- This link joins a robot's thumb to its palm. It swings through 90 degrees and carries the thumb's first hinge.
- Datum: the swing axis is Z; X runs out along the thumb.
- Swing shaft: 3.96 mm in diameter, turning the link with up to 0.8 N m. It belongs to a 12 mm gear motor, whose face lies at z = −9 and whose bearings bear no pressing.
- Bracket cheeks stand either side of the link from z = ±5.4 outward, and reach 4.7 mm from the axis. The bar that joins them lies 7 mm from it.
- The palm plate lies 10 mm from the axis, beside the link.
- First thumb link: hinge along Y at x = 22, on a 3 × 18 mm pin. Its tongue is 8 mm wide with a root radius of 8.5. When straight it must stop against a face 8.9 mm behind the hinge.
- A closing tendon (0.8 mm, 235 N peak) crosses the hinge at z = −4.5, and an opening cord (1.5 mm) at z = +4.5, with a touch sensor's lead (0.4 mm) beside it. The tendon's liner and that lead arrive from the −Z side near x = 9.
- Indoor use; the same part for both hands; 24,000 a year.

Forks, a pocket and tapered flanks in a piece 36 mm long suit a die at this volume. It is die-cast in A380, and only the holes are finished.

The hub is 10.4 mm high, 0.2 clear of each bracket cheek. Above and below it the body starts at x = 5.8, past the cheeks. The flanks widen from the hub to the full 19 mm, which leaves 0.5 mm to the palm plate.

The shaft is bonded in a reamed 4 mm bore. At 0.8 N m the bond sees 2 × 800 / (π × 4² × 10.4) = 3 MPa, so no cross pin is needed. But the tendon also pulls the link toward −Z with up to 235 N, and with 0.2 mm free at that cheek the motor's bearings would take it. So a 4 × 8 × 0.2 mm steel shim washer, greased on its two faces but not in its bore, fills the gap, and the link is pressed against it while the shaft is bonded: the cheek takes the pull. At a friction of 0.15 that costs the swing 0.15 × 235 × 3 = 106 N mm, or 0.11 of its 0.8 N m.

The fork's slot is 8.3 mm for the 8 mm tongue, and the pin is pressed into 2.98 mm holes in both ears. The flat face at x = 13.1 is the stop. Two 2.2 mm channels lead from it into a pocket that opens toward −Z, where the liner ends and the cord is knotted. The tendon turns through 90 degrees there, and the channel's inner edge, which is left sharp, would cut it at 235 N. So it runs over a hardened 2 × 14 mm pin, pressed along Y into a 1.98 mm hole at x = 9.7, z = −5.9, which keeps it clear of that edge. The pin goes in after the cord is knotted, since the 1.2 mm left open beside it would not let the knot through. The shape is symmetrical about its middle plane, so it fits either hand.

CAD program (FreeCAD, mm):

```python
"""Thumb base."""

import math
import FreeCAD as App
import Part
from FreeCAD import Vector

THUMB_REACH = 22
PRESS = 0.02
DRAFT = 1
LEAD = 0.3


class FINGER:
    width = 19
    half = 8.5
    edge = 7
    tongue = 8
    play = 0.15
    shoulder = 8.9
    pin = 3
    tendon = 4.5
    tendon_hole = 2.2


FINGER_MOTOR = (12, 32, 4, 12)
TENDON_PIN = (2, 9.7, -5.9)  # diameter, x and z of the pin over which the tendon turns in the pocket


class THUMB_BRACKET:
    hub = 5.5  # hub and cheek: the radius and half the width of the thumb's base in it
    cheek = 5.2
    step = 5.8


def tan(angle):
    return math.tan(math.radians(angle))


def outline(points, z=0):
    return Part.makePolygon([Vector(x, y, z) for x, y in points + points[:1]])


def inset(points, by):
    """A polygon with each side moved inward."""
    sides = list(zip(points, points[1:] + points[:1]))
    turn = math.copysign(1, sum(a[0] * b[1] - a[1] * b[0] for a, b in sides))
    normals = [Vector(a[1] - b[1], b[0] - a[0], 0).normalize() * turn for a, b in sides]
    moves = [(m + n) * (by / (1 + m.dot(n))) for m, n in zip(normals[-1:] + normals[:-1], normals)]
    return [(x + move.x, y + move.y) for (x, y), move in zip(points, moves)]


def rectangle(x0, x1, y0, y1):
    return [(x0, y0), (x1, y0), (x1, y1), (x0, y1)]


def drafted(points, parting, up, down, draft):
    """A polygon at the parting, drawn up and down from it with draft."""
    levels = [(-down, down)] * bool(down) + [(0, 0)] + [(up, up)] * bool(up)
    return Part.makeLoft([outline(inset(points, far * tan(draft)), parting + z) for z, far in levels], True, True)


def drum(radius, z0, z1):
    """A cone along Z that narrows with draft from z0 toward z1."""
    length = abs(z1 - z0)
    tip = radius - length * tan(DRAFT)
    if z1 > z0:
        return Part.makeCone(radius, tip, length, Vector(0, 0, z0))
    return Part.makeCone(tip, radius, length, Vector(0, 0, z1))


def turned(profile):
    """A solid of revolution about Z from (radius, z) corners."""
    wire = Part.makePolygon([Vector(r, 0, z) for r, z in profile + profile[:1]])
    return Part.Face(wire).revolve(Vector(0, 0, 0), Vector(0, 0, 1), 360)


def hole(at, along, d, depth, sink=0, point=118):
    """What a hole takes away. depth: of the full diameter. sink: the countersink's diameter at the mouth. point: the drill's angle."""
    r = d / 2
    mouth = [(0, -1), (sink / 2 + 1, -1), (r, sink / 2 - r)] if sink else [(0, 0), (r, 0)]
    solid = turned([*mouth, (r, depth), (0, depth + r / tan(point / 2))])
    solid.Placement = App.Placement(Vector(*at), App.Rotation(Vector(0, 0, 1), Vector(*along)))
    return solid


def finger_bar(x0, x1):
    bar = Part.makeBox(x1 - x0, FINGER.width, 2 * FINGER.half, Vector(x0, -FINGER.width / 2, -FINGER.half))
    return bar.makeFillet(FINGER.edge, [e for e in bar.Edges if e.BoundBox.XLength > 1])


def knuckle(x0, x1):
    """The side outline of a finger link, round about the pivot at x1."""
    r = FINGER.half + 0.01
    sides = Part.makePolygon([Vector(x1, 60, -r), Vector(x0, 60, -r), Vector(x0, 60, r), Vector(x1, 60, r)])
    end = Part.Arc(Vector(x1, 60, r), Vector(x1 + r, 60, 0), Vector(x1, 60, -r)).toShape()
    return Part.Face(Part.Wire(sides.Edges + [end])).extrude(Vector(0, -120, 0))


def block(x0, x1, y0, y1):
    return drafted(rectangle(x0, x1, y0, y1), 0, FINGER.half + 1, FINGER.half + 1, DRAFT)


def fork(pivot):
    slot = FINGER.tongue / 2 + FINGER.play
    return [block(pivot - FINGER.shoulder - 1, pivot + 10, way * slot, way * 11) for way in (1, -1)]


def cored(x0, x1, y, half, top):
    """A pocket that opens toward -Z."""
    return drafted(rectangle(x0, x1, y - half, y + half), -FINGER.half - 1, FINGER.half + 1 + top, 0, 2)


def pin_hole(x, half, d):
    return hole((x, -half, 0), (0, 1, 0), d, 2 * half + 0.5, sink=round(d + 2 * LEAD, 1))


def tendon_holes(x, way, depth):
    """The channels of the tendon and the cord; their mouths are chamfered, and rounded in the tumbler."""
    return [hole((x, 0, z), (way, 0, 0), FINGER.tendon_hole, depth, sink=FINGER.tendon_hole + 2 * LEAD)
            for z in (-FINGER.tendon, FINGER.tendon)]


def thumb_base_cores():
    return [cored(THUMB_BRACKET.step + 1.6, THUMB_REACH - FINGER.shoulder - 2.2, 0, 4.5, 6.4),
            drum(1.8, -THUMB_BRACKET.cheek - 0.5, THUMB_BRACKET.cheek + 0.5)]


def cast_thumb_base():
    """X runs outward from the swing axis, which is Z. A 4 x 8 x 0.2 shim washer lies between the hub's -Z face and the bracket."""
    b = THUMB_BRACKET
    flank = [(0, 0.1 - b.hub), (b.hub, -6.4), (10, -11), (40, -11)]
    casting = block(-7, THUMB_REACH - FINGER.shoulder, -11, 11).fuse(fork(THUMB_REACH))
    casting = casting.common(finger_bar(-20, 60))
    casting = casting.common(knuckle(-20, THUMB_REACH))
    plan = drafted([*flank, *((x, -y) for x, y in flank[::-1])], 0, 10, 10, DRAFT)
    casting = casting.common(drum(b.hub, 0, 10).fuse([drum(b.hub, 0, -10), plan]))
    casting = casting.cut([drafted(rectangle(-20, b.step, -20, 20), way * b.cheek, 5 * (way > 0), 5 * (way < 0), -DRAFT)
                           for way in (1, -1)])
    return casting.cut(thumb_base_cores())


def thumb_base_holes():
    """The tendon's liner ends in the pocket, and the cord is knotted there before the tendon's pin is pressed in."""
    cheek, (d, x, z) = THUMB_BRACKET.cheek, TENDON_PIN
    return [hole((0, 0, cheek), (0, 0, -1), FINGER_MOTOR[2], 2 * cheek + 0.5),
            pin_hole(THUMB_REACH, FINGER.width / 2, FINGER.pin - PRESS),
            *tendon_holes(THUMB_REACH - FINGER.shoulder, -1, 3),
            hole((x, -FINGER.width / 2, z), (0, 1, 0), d - PRESS, FINGER.width + 0.5)]


result = cast_thumb_base().cut(thumb_base_holes()).removeSplitter()
Part.show(result)
```
